A robot's wrist housing has an open 90 mm bore at its front, through which a drive shaft is fitted. This part closes the bore for good, keeps the gear oil in, and carries the shaft's front bearing. Measured along the shaft from the wrist centre, the housing's front face is at 56 mm. The bearing, 12 × 28 × 8 mm, sits from 44 to 52 mm, and the shaft also ends at 52 mm. A bevel gear behind it loads the bearing with about 1.1 kN across the shaft at the peak. Nothing may stand out beyond the front face, because the hand swings past it. The yearly need is 1,000.

A plain disc does both jobs, so I turn it from C45 bar, with the bearing seat and the rim cut true to each other. It is 12 mm thick, from the bearing's rear face to the housing's front, and ends flush.

The rim is 90.05 mm, a 0.05 mm press in the 90 mm bore. That holds and closes the joint without screws or a seal groove, for which the thickness has little room. A 0.8 mm chamfer leads it in.

The bearing's seat is 28 mm wide and 8 mm deep. Behind it a 22 mm recess goes 1 mm deeper. This leaves a shoulder for the outer ring only and keeps the shaft's end 1 mm clear of the metal. A closed web of 3 mm remains in front.

The part in CadQuery (millimetres):

```python
"""Head cap."""

import cadquery as cq

LEAD = 0.8      # chamfer on both edges of the rim
PRESS = 0.05    # on the shaft of a press fit

HEAD_FRONT = 56
HEAD_CAP_X, NOSE_BEARING = 44, (12, 28, 8)
HUB_BEARING = (65, 90, 13)
RIM = (HUB_BEARING[1] + PRESS) / 2
HEAD_CAP_SECTION = [
    (RIM - LEAD, HEAD_CAP_X),
    (RIM, HEAD_CAP_X + LEAD),
    (RIM, HEAD_FRONT - LEAD),
    (RIM - LEAD, HEAD_FRONT),
    (0, HEAD_FRONT),
    (0, HEAD_CAP_X + 9),
    (11, HEAD_CAP_X + 9),
    (11, HEAD_CAP_X + NOSE_BEARING[2]),
    (NOSE_BEARING[1] / 2, HEAD_CAP_X + NOSE_BEARING[2]),
    (NOSE_BEARING[1] / 2, HEAD_CAP_X + 0.5),
    (NOSE_BEARING[1] / 2 + 0.5, HEAD_CAP_X),
]

result = (
    cq.Workplane("XZ")
    .polyline(HEAD_CAP_SECTION)
    .close()
    .revolve(360, (0, 0, 0), (0, 1, 0))
)
```
